A shaft with two pulling forks swings through 90 degrees. You design the gear that turns it; it also stops the shaft from sliding one way. Measure from the face of the shaft's bronze bush, whose flange is 44 mm across.

The shaft is 30 mm, with an 8 mm cross hole at 9.5 mm. Our stock pins for it are 45 mm long. The pinion has module 2, 18 teeth and a 20 degree pressure angle. Its teeth lie from 18.5 to 34.5 mm, on an axis 54 mm away. A steel bar passes 62 mm above the shaft's axis.

Torque is 11 N m, or 22 at a stall. The forks push the shaft toward the bush with 7.1 kN, and 10.7 kN at a start. Twelve a year, indoors, lightly greased.

Centres of 54 mm with 18 teeth at module 2 leave 36 teeth for the gear, a 2:1 ratio. Its tip radius is 38 mm, 24 mm below the passing bar. The 16 mm face covers the pinion's. At a stall the tooth force is 22 / 0.036 = 611 N, or about 50 MPa in bending, so C45 needs no hardening.

The thrust is the heavier duty. A hub 46 mm across and 18 mm long stands 0.5 mm from the bush and bears on its flange. One cross pin carries both torque and thrust: 10.7 kN over two sections of 50 mm² is 106 MPa. The hub's diameter just covers the 45 mm pin.

The blank is turned with its hub in one piece, then hobbed. The hub is smaller than the 67 mm root circle, so the hob runs out freely. The pin hole is reamed.

The part in FreeCAD (millimetres):

```python
"""Hook gear. z = 0 is the hub's face, 0.5 mm from the bush's; z points away from the bush."""

import math
import FreeCAD as App
import Part
from FreeCAD import Vector

X, Y, Z = Vector(1, 0, 0), Vector(0, 1, 0), Vector(0, 0, 1)
SIDES = (-1, 1)
HOOK_SHAFT_D = 30
MODULE = 2
GEAR_TEETH = 36
BACKLASH = 0.2
COLLAR_D = 46
COLLAR_LONG = 18
GEAR_FACE = 16
PIN_D = 8


def involute_rim(teeth):
    """A spur gear's outline, 20 degrees, with a tooth on +x."""
    r = MODULE * teeth / 2
    base, root, tip = r * math.cos(math.radians(20)), r - 1.25 * MODULE, r + MODULE
    involute = lambda radius: math.tan(a := math.acos(min(base / radius, 1))) - a
    half = lambda radius: (math.pi * MODULE - BACKLASH) / 4 / r + involute(r) - involute(radius)
    point = lambda radius, angle: Vector(radius * math.cos(angle), radius * math.sin(angle), 0)
    radii, step = [base + (tip - base) * (k / 5) ** 2 for k in range(6)], 2 * math.pi / teeth
    edges = []
    for a in (k * step for k in range(teeth)):
        for s in SIDES:
            edges.append(Part.LineSegment(point(root, a + s * half(base)), point(base, a + s * half(base))).toShape())
            flank = Part.BSplineCurve()
            flank.interpolate([point(radius, a + s * half(radius)) for radius in radii])
            edges.append(flank.toShape())
        edges.append(Part.Arc(point(tip, a - half(tip)), point(tip, a), point(tip, a + half(tip))).toShape())
        edges.append(Part.Arc(point(root, a + half(base)), point(root, a + step / 2), point(root, a + step - half(base))).toShape())
    return Part.Face(Part.Wire(Part.sortEdges(edges)[0]))


rim = involute_rim(GEAR_TEETH)
rim.translate(Z * COLLAR_LONG)
gear = rim.extrude(Z * GEAR_FACE)
gear = gear.fuse(Part.makeCylinder(COLLAR_D / 2, COLLAR_LONG)).removeSplitter()
gear = gear.cut(Part.makeCylinder(HOOK_SHAFT_D / 2, COLLAR_LONG + GEAR_FACE))
gear = gear.cut(Part.makeCylinder(PIN_D / 2, COLLAR_D, Vector(0, -COLLAR_D / 2, COLLAR_LONG / 2), Y))

result = gear
Part.show(result)
```
